Twelve slots in a small motor's stator need insulation between enamelled wire and iron.

- Each slot lies between two parallel-sided teeth, 6.2 mm wide and 30° apart. The iron is 31 mm long.
- Its floor lies 36.9 mm from the motor's axis, square to each tooth, with corners of 0.6 mm radius. The tooth shoes end at 24.8 mm.
- Coils begin at radius 26.8 and are wound by a needle that enters from the bore.
- At the ends of the iron, creepage from coil to iron must be at least 2.5 mm. Moulded end pieces leave 2.5 mm of height there.
- The motor runs from a 230 V drive; its insulation is class F, and the winding is varnished afterwards.
- 60,000 a year.

Slot area is copper area, so the insulation should be thin. A polyester laminate 0.25 mm thick, PET film between impregnated fleeces, does it and soaks up varnish.

It is cut flat on a steel-rule die and folded hot over a form of the slot: two square folds at the floor's corners, and a shallow one in the middle, where the two halves of the floor meet at 150°. The side towards the bore stays open for the needle.

The liner is 35.9 mm long, so 2.45 mm stands out at each end while it sits centrally. It has 0.1 mm of play between the end pieces, and pushed against one it still stands out 2.4 mm at the other. With its own thickness, that gives at least 2.65 mm of creepage. A liner of 35.6 mm has 0.4 mm of play and can stand out only 2.1 mm at one end, where creepage is then 2.35 mm, 0.15 too little.

Its flanks begin at radius 24.9, just outside the tooth shoes. From there to the first wire is 1.9 mm, so creepage towards the shoes is only about 2.1 mm and relies on the varnish.

The part in OpenSCAD (millimetres):

```openscad
// Slot liner.

$fn = 96;

SHEET = 0.5;
STATOR_SHEETS = 62;
IRON_L = STATOR_SHEETS * SHEET;
SLOTS = 12;
TOOTH_W = 6.2;
SLOT_FLOOR = 36.9;
LINER_T = 0.25;
LINER_R = 0.4;
LINER_START = 24.9;
CUFF = 2.45;  // the liners stand out of the iron, for 2.5 of creepage even when pushed to one end
LINER_L = IRON_L + 2 * CUFF;

function turned(p, angle) =
    [p.x * cos(angle) - p.y * sin(angle), p.x * sin(angle) + p.y * cos(angle)];

function reversed(list) = [for (i = [len(list) - 1 : -1 : 0]) list[i]];

function xy(c) = [c.x, c.y];

function unit(v) = v / norm(v);

// The arc that rounds corner b, on the way from a to c.
function fillet(a, b, c, radius) =
    let (
        u = unit(a - b),
        v = unit(c - b),
        half = acos(u * v) / 2,
        centre = b + unit(u + v) * radius / sin(half),
        from = b + u * radius / tan(half) - centre,
        start = atan2(from.y, from.x),
        sweep = (180 - 2 * half) * sign(u.y * v.x - u.x * v.y),
        steps = ceil($fn * abs(sweep) / 360)
    )
    [for (i = [0 : steps])
        let (angle = start + sweep * i / steps)
        centre + radius * [cos(angle), sin(angle)]];

// A face through corners [x, y, radius], sharp where the radius is 0.
module rounded(corners) {
    n = len(corners);
    polygon([
        for (i = [0 : n - 1])
            let (
                b = corners[i],
                points = b[2] == 0
                    ? [xy(b)]
                    : fillet(xy(corners[(i + n - 1) % n]), xy(b), xy(corners[(i + 1) % n]), b[2])
            )
            for (p = points) p
    ]);
}

// One face of the slot liner, that far off the iron.
function liner_face(inset, radius) =
    let (
        half_pitch = 180 / SLOTS,
        floor_x = SLOT_FLOOR - inset,
        flank = TOOTH_W / 2 + inset,
        side = [
            concat(turned([LINER_START, flank], -half_pitch), [0]),
            concat(turned([floor_x, flank], -half_pitch), [radius])
        ]
    )
    concat(
        side,
        [[floor_x / cos(half_pitch), 0, radius]],
        [for (c = reversed(side)) [c.x, -c.y, c[2]]]
    );

module liner() {
    linear_extrude(height = LINER_L)
        rounded(concat(
            liner_face(0, LINER_R + LINER_T),
            reversed(liner_face(LINER_T, LINER_R))
        ));
}

liner();
```
